The wall of a transformer breather's gel chamber is needed, 20,000 a year. People on the ground read the gel's colour through it from any side.

It stands between two cap floors 96.5 mm apart. On each floor lies a rubber gasket with a flange 3.5 mm thick, from 68 to 81.2 mm in diameter, and a collar of 75 mm bore that should hold the wall centred without being stretched. The flanges should be squeezed by 15 to 25%.

The chamber must take 250 g of gel, up to 357 cm³ as poured. A stud, a screen seat and the gaskets' edges use 14 cm³ of the space between the floors.

The clamp presses endwise with about 750 N for ten years, and the leak test adds 10 kPa inside. Expect sun, rain, -10 to +40 °C and the odd knock from a ladder.

A plain tube does the whole job, so I saw it from extruded stock and need no mould. UV-stabilised polycarbonate is clear, stands the sun and takes a knock that would break glass.

The gasket's collar sets the outside at 75 mm. Length follows from the squeeze: at 91 mm, each flange is left with (96.5 - 91) / 2 = 2.75 mm, a squeeze of 21%.

The wall is 2 mm. That makes the bore 71 mm and leaves 382 - 14 = 368 cm³ for the gel. A 3 mm wall would leave about 347 cm³, too little for the loosest gel. The thin wall is strong enough: 750 N on 459 mm² is 1.6 MPa, and 10 kPa inside adds less than 0.2 MPa around it.

Both ends are faced square, because they are the sealing faces. A 0.3 mm chamfer on the outer edge keeps them from cutting the collar as they go in.

The part in build123d (millimetres):

```python
"""Gel tube."""

from build123d import *

TUBE_D, TUBE_WALL, TUBE_L, TUBE_EDGE = 75, 2, 91, 0.3
ON_PLANE = (Align.CENTER, Align.CENTER, Align.MIN)

with BuildPart() as tube:
    Cylinder(TUBE_D / 2, TUBE_L, align=ON_PLANE)
    Hole(TUBE_D / 2 - TUBE_WALL)
    chamfer(tube.edges().filter_by(GeomType.CIRCLE).group_by(SortBy.RADIUS)[-1], TUBE_EDGE)

result = tube.part
```
